Design the piece that joins a press-on tyre to a wheel gearbox on a driverless crate carrier, 50 a year. Measured outward from the tyre's middle plane, the gearbox's output flange ends at +7 mm, is 42 mm across and has a 20 mm pilot standing 4 mm further out and four M5 threads on a 31.5 mm circle; its fixed case, 54 mm across, reaches out to -2.5 mm. The tyre's steel band has a 76 mm bore and is 30 mm wide, and the wheel carries 300 N and passes 14 Nm at peak.

To keep the load over the gearbox's bearing, the hub has to reach back over the case. That makes it a dish: a rim 30 mm wide with a web at its outer side.

I turn it from 6061. The recess is 60 mm across, which leaves 3 mm all round the fixed case and a rim 8 mm thick. The web is 8 mm thick, from +7 to +15 mm, and its 20 mm bore centres on the gearbox's pilot.

The rim is 76.08 mm across, 0.08 mm over the band's bore, so that the tyre can't creep. Chamfers of 0.5 mm at both edges start the press.

Four M5 screws go in from outside. At 14 Nm each sees 14 / (4 x 0.01575) = 222 N across it, which the clamped joint takes by friction. With those four out, the wheel comes off without touching the gearbox.

The model, in CadQuery:

```python
"""Drive hub."""

import cadquery as cq

LEAD_IN = 0.5
PRESS = 0.04  # interference of a pressed seat, on the radius
CLEAR = {3: 3.4, 4: 4.5, 5: 5.5, 6: 6.6, 8: 9, 10: 11}

TYRE_W = 30
HUB_D = 76
GEARBOX_D = 54
HUB_WEB = 7
HUB_PILOT = 20

half = TYRE_W / 2
hub = (
    cq.Workplane("XY")
    .circle(HUB_D / 2 + PRESS)
    .extrude(half, both=True)
    .edges("%CIRCLE")
    .chamfer(LEAD_IN)
    .faces("<Z")
    .workplane()
    .hole(GEARBOX_D + 6, half + HUB_WEB)
    .faces(">Z")
    .workplane()
    .hole(HUB_PILOT)
)
hub = hub.edges(
    cq.selectors.BoxSelector(
        (-HUB_PILOT, -HUB_PILOT, HUB_WEB - 1),
        (HUB_PILOT, HUB_PILOT, HUB_WEB + 1),
        boundingbox=True,
    )
).chamfer(LEAD_IN)
hub = hub.faces(">Z").workplane().polarArray(31.5 / 2, 45, 360, 4).hole(CLEAR[5])

result = hub
```
